The front of a welded controller cabinet in 2.5 mm sheet is open from base to roof, between two side flanges 474 mm apart. The door carries a foam gasket 10 mm wide, which at top and bottom lies 2 to 12 mm from the base or roof and needs a flat face to press on, flush with the flanges. Air openings in the door begin 150 mm from either end and must stay free. The hall is dusty. Two are needed per cabinet, 800 a year.

All the gasket asks for is a strip of flat metal in line with the side flanges. I cut it by laser from the same 2.5 mm DC01 as the cabinet, so that it welds in flush on the outside and the door's foam meets no step. The foam crosses the welds at the strip's two ends and runs 2 mm from the one along the base or roof, so any bead on the outside is ground flush before painting.

The strip is 474 mm long and fills the gap between the flanges. It is 30 mm high. The gasket covers it up to 12 mm, which leaves 18 mm beyond the foam to keep the edge stiff between its welds, and it still ends 120 mm short of the air openings.

It needs no fold and no holes. The corners have a radius of only 1 mm, so they close against flange and base and the weld has little to fill. The same strip serves at the top and the bottom.

The part in CadQuery (millimetres):

```python
"""Door sill."""

import cadquery as cq

CABINET = (450, 540, 620)
CABINET_SHEET = 2.5
DEEP, WIDE, HIGH = CABINET
DOOR_FLANGE = 33

result = (
    cq.Workplane("XY")
    .box(WIDE - 2 * DOOR_FLANGE, 30, CABINET_SHEET, centered=(True, False, False))
    .edges("|Z")
    .fillet(1)
)
```
